Front cover for the base of a factory delivery robot. Datum: the floor under the drive axle; the front is -x.

- It meets a side panel on each side at x = -98 and continues its outer face: (y, z) = (241.5, 56), (235.3, 174.5), (226.5, 176), (199.5, 206), (189.5, 206).
- Inside, a flat top plate lies at z = 203. Chassis ears, at z = 124 to 128, reach x = -359 at y ±58.
- Steel guards back the sides, with M4 nuts at x = -105.5, z = 94 and 160.
- In the middle of the front: a floor camera with a 19.4 mm barrel at z = 102; two 16 mm ultrasonic transducers 58 mm above it, 26 mm apart; two 6 mm bosses beside the camera, 52 mm apart.
- No corner farther than 430 mm from the datum in plan.
- It comes off forward for service. 300 a year, with little money for tools.

A cover nearly half a metre wide, at 300 a year, doesn't pay for an injection mould. I form it from ABS, with a 3 mm wall, over a single plug, then trim it on a router and drill it in a jig. The panels' section suits that: its skirt leans in by 3 degrees and every step above goes further inward, so the shell lifts off the plug.

Flat faces meeting in a square corner would reach 440 mm from the datum. Bowing them and rounding the corner to 84 mm brings that to about 395 mm. The front is bowed to 1,300 mm radius and reaches x = -367.5 at the foot. At the ears' height its inner face is at x = -359.4, which clears them by about half a millimetre.

The rim lies on the top plate, so only four side screws are needed, in 4.5 mm holes. With these out, the shell slides forward. Openings are 20 mm for the camera, 16.5 mm for each ultrasonic transducer and 6.5 mm for the bosses.

CAD program (FreeCAD, mm):

```python
"""Front shell."""

import math

import FreeCAD as App
import Part
from FreeCAD import Vector

CLEAR = {3: 3.4, 4: 4.5, 5: 5.5, 6: 6.6, 8: 9, 12: 13}  # ISO 273 clearance holes
BOSS_D = 6
BASE_PLAN = (367.5, 241.5, 84)  # half length, half width and corner radius at the skirt's foot
STRAIGHT, SIDE_BOW, END_BOW = 115, 1300, 1300
SKIRT_Z, SKIRT_DRAFT, SHELL_T = 56, 3, 3
LEDGE_Z, LEDGE_IN, LEDGE_RISE = 174.5, 15, 1.5
SHOULDER_IN, RIM_IN, RIM_Z = 42, 52, 206
SEAM_X, SEAM_GAP, SEAM_SCREW = 98, 0.5, 7.5
SKIRT_SCREW_Z = (94, 160)
SENSOR_Z = 102
SENSOR_BOSS_X = 26
LENS_HOLE, SONAR_HOLE, SONAR_PITCH, SONAR_UP = 20, 16.5, 26, 58


def tan(degrees):
    return math.tan(math.radians(degrees))


def skirt_in(z):
    """How far the drafted skirt has drawn in at a height."""
    return (z - SKIRT_Z) * tan(SKIRT_DRAFT)


def wall(origin, x_dir, z_dir):
    return App.Placement(origin, App.Rotation(x_dir, z_dir.cross(x_dir), z_dir, "ZXY"))


def front_wall(z):
    """The plane that touches the skirt's front; its z points out and its y up."""
    return wall(Vector(skirt_in(z) - BASE_PLAN[0], 0, z), Vector(0, -1, 0), Vector(-1, 0, tan(SKIRT_DRAFT)))


def side_wall(x, side, z):
    """The plane of the skirt's left (-1) or right (1) side at a screw."""
    origin = Vector(x, side * (BASE_PLAN[1] - skirt_in(z)), z)
    return wall(origin, Vector(-side, 0, 0), Vector(0, side, tan(SKIRT_DRAFT)))


def skirt_screws(x, sides=(-1, 1)):
    return [side_wall(x, side, z) for side in sides for z in SKIRT_SCREW_Z]


FRONT = front_wall(SENSOR_Z)
SONARS = [(-SONAR_PITCH / 2, SONAR_UP), (SONAR_PITCH / 2, SONAR_UP)]
SENSOR_BOSSES = [(-SENSOR_BOSS_X, 0), (SENSOR_BOSS_X, 0)]


def line(a, b):
    return Part.LineSegment(a, b).toShape()


def band(points, radii, thickness):
    """The section of a bent sheet: points are the corners of one face, the sheet lies to their left; radii are inner ones."""
    ways = [(b - a).normalize() for a, b in zip(points, points[1:])]
    lefts = [Vector(1, 0, 0).cross(way) for way in ways]
    mitres = [lefts[0]]
    mitres += [(a + b) * (1 / (1 + a.dot(b))) for a, b in zip(lefts, lefts[1:])]
    mitres.append(lefts[-1])
    others = [p + m * thickness for p, m in zip(points, mitres)]
    faces = []
    for corners, side in ((points, 1), (others, -1)):
        edges = []
        start = corners[0]
        for corner, radius, before, after in zip(corners[1:], radii, ways, ways[1:]):
            if side * before.cross(after).x > 0:
                radius += thickness
            half = before.getAngle(after) / 2
            reach = radius * math.tan(half)
            middle = corner + (after - before).normalize() * (radius * (1 / math.cos(half) - 1))
            bend = corner - before * reach
            edges.append(line(start, bend))
            start = corner + after * reach
            edges.append(Part.Arc(bend, middle, start).toShape())
        edges.append(line(start, corners[-1]))
        faces.append(edges)
    return Part.Wire(
        faces[0] + [line(points[-1], others[-1])] + faces[1][::-1] + [line(others[0], points[0])]
    )


def arc(a, b, centre):
    """The short arc from a to b about a centre."""
    middle = centre + ((a + b) * 0.5 - centre).normalize() * (a - centre).Length
    return Part.Arc(a, middle, b).toShape()


def bowed_end(size, start):
    """The front end of the base's outline, from x = start: straight, bowed side, corner, bowed end and back."""
    length, width, corner = size
    side, end = Vector(-STRAIGHT, width - SIDE_BOW, 0), Vector(END_BOW - length, 0, 0)
    apart, from_side, from_end = (end - side).Length, SIDE_BOW - corner, END_BOW - corner
    turn = math.degrees(math.acos((apart**2 + from_side**2 - from_end**2) / (2 * apart * from_side)))
    way = App.Rotation(Vector(0, 0, 1), turn).multVec((end - side).normalize())
    centre = side + way * from_side
    first, second = [centre + (centre - c).normalize() * corner for c in (side, end)]
    points = [Vector(start, width, 0), Vector(-STRAIGHT, width, 0), first, second]
    back = [Vector(p.x, -p.y, 0) for p in points]
    side_back, centre_back = Vector(side.x, -side.y, 0), Vector(centre.x, -centre.y, 0)
    return Part.Wire([
        line(points[0], points[1]),
        arc(points[1], first, side),
        arc(first, second, centre),
        arc(second, back[3], end),
        arc(back[3], back[2], centre_back),
        arc(back[2], back[1], side_back),
        line(back[1], back[0]),
    ])


def pierce(part, *groups, plane, reach):
    """The part with holes along the plane's normal, to both sides; holes are given as (diameter, places)."""
    for diameter, places in groups:
        for x, y in places:
            hole = Part.makeCylinder(diameter / 2, 2 * reach, Vector(x, y, -reach))
            part = part.cut(hole.transformed(plane.toMatrix()))
    return part


def skirt_corners(x):
    """The outer face of the base covers, at x: skirt, ledge, shoulder, rim."""
    steps = [
        (skirt_in(SKIRT_Z), SKIRT_Z),
        (skirt_in(LEDGE_Z), LEDGE_Z),
        (LEDGE_IN, LEDGE_Z + LEDGE_RISE),
        (SHOULDER_IN, RIM_Z),
        (RIM_IN, RIM_Z),
    ]
    return [Vector(x, BASE_PLAN[1] - inset, z) for inset, z in steps]


SKIRT_RADII = [3, 3, 5]


def front_shell():
    """The formed cover of the front. Its rim lies on the top plate; with four side screws out, it slides off."""
    start = -(SEAM_X + SEAM_GAP / 2)
    section = band(skirt_corners(start), SKIRT_RADII, SHELL_T)
    shell = bowed_end(BASE_PLAN, start).makePipeShell([section], True, False)
    for screw in skirt_screws(-(SEAM_X + SEAM_SCREW)):
        shell = pierce(shell, (CLEAR[4], [(0, 0)]), plane=screw, reach=2 * SHELL_T)
    return shell


FRONT_HOLES = [(LENS_HOLE, [(0, 0)]), (SONAR_HOLE, SONARS), (BOSS_D + 0.5, SENSOR_BOSSES)]

result = pierce(front_shell(), *FRONT_HOLES, plane=FRONT, reach=2 * SHELL_T).removeSplitter()
Part.show(result)
```
